In a mist nozzle, air must be set spinning just before it meets the liquid. The part that does this also holds the liquid jet on the axis.

Datum: the rear face of the nozzle's throat, measured toward the mouth. The throat is a 22 mm bore, and the part goes in from behind. The liquid comes through a connector, 10 mm outside, whose front face is at -5 mm. A brass jet with a 5 mm shank screws into it from the mouth and seats on this part at +7 mm.

Air arrives at 0.1 bar and should pass with little loss. Pesticide mix wets everything. Nothing heavy acts on it: about 4 N from the air, and the jet's tightening. Quantity: 400 a year.

Slanted vanes between a hub and a ring are awkward to mould, and 400 a year don't pay for the tool. So it is sintered from PA12 powder, standing on its axis, and glued in.

Six vanes, 2 mm thick measured round the axis and about 1.8 mm square to their faces, turn the air. Their slant grows from the hub to about 30° at the rim. The ring is 21.8 mm outside, to slip into the throat, and 19.2 mm inside. Round the 9.2 mm hub that leaves about 160 mm² for the air after the vanes. A 26 mm flange stops against the throat's rear face, so the air can't push the insert through.

The hub ends at +7 mm as the jet's seat and has a 5.4 mm hole for its shank. At the back it widens to a cup, 10.1 mm inside and 8 mm deep, which centres the connector. The connector is glued into it, so that it can't turn with the jet. When the jet is tightened, it pulls the connector against the hub, and the vanes carry none of that pull.

They do carry the torque, and it sets their thickness. An M5 fitting is tightened to as much as 1.5 N·m. At the vanes' mean radius of 7.1 mm that is 35 N on each, and over their 5 mm span, held at both ends, 88 N·mm at the root. On a section 8 mm long and 2 mm thick this makes 17 MPa, and sintered PA12 breaks at about 48 MPa. Vanes 1 mm thick would leave the air about 190 mm², but at 66 MPa they would break.

Sintered sizes can stray by 0.2 mm or more, and the ring has only 0.2 mm of play in the throat, the connector 0.1 mm in the cup. So each insert is tried dry before gluing; a tight ring is sanded and a tight cup reamed.

The part in CadQuery (millimetres):

```python
"""Swirl insert. Six slanted vanes spin the air round the jet; the cup behind them takes the tube's connector"""

import cadquery as cq

THROAT_R = 11


def ring(points):
    """A half section in XZ, revolved about Z."""
    return cq.Workplane("XZ").polyline(points).close().revolve(360, (0, 0), (0, 1))


def vane_section(y):
    """The corners of a vane's section in XY."""
    return [(3.5, y - 1), (9.8, 2 * y - 1), (9.8, 2 * y + 1), (3.5, y + 1)]


CONNECTOR_D = 10
CONNECTOR_AT = -5

cup = CONNECTOR_D / 2 + 0.05

# 2 thick, for the jet's tightening torque
vane = (
    cq.Workplane("XY", origin=(0, 0, -1.5))
    .polyline(vane_section(-1.2)).close()
    .workplane(offset=8)
    .polyline(vane_section(1.2)).close()
    .loft()
)

swirler = ring([(9.6, -2), (THROAT_R + 2, -2), (THROAT_R + 2, 0), (THROAT_R - 0.1, 0), (THROAT_R - 0.1, 7), (9.6, 7)])
for k in range(6):
    swirler = swirler.union(vane.rotate((0, 0, 0), (0, 0, 1), 60 * k))
swirler = swirler.union(
    ring([
        (2.7, CONNECTOR_AT), (cup, CONNECTOR_AT), (cup, CONNECTOR_AT - 8), (cup + 1.2, CONNECTOR_AT - 8),
        (cup + 1.2, CONNECTOR_AT + 0.5), (4.6, -2), (4.6, 7), (2.7, 7),
    ])
)

result = swirler
```
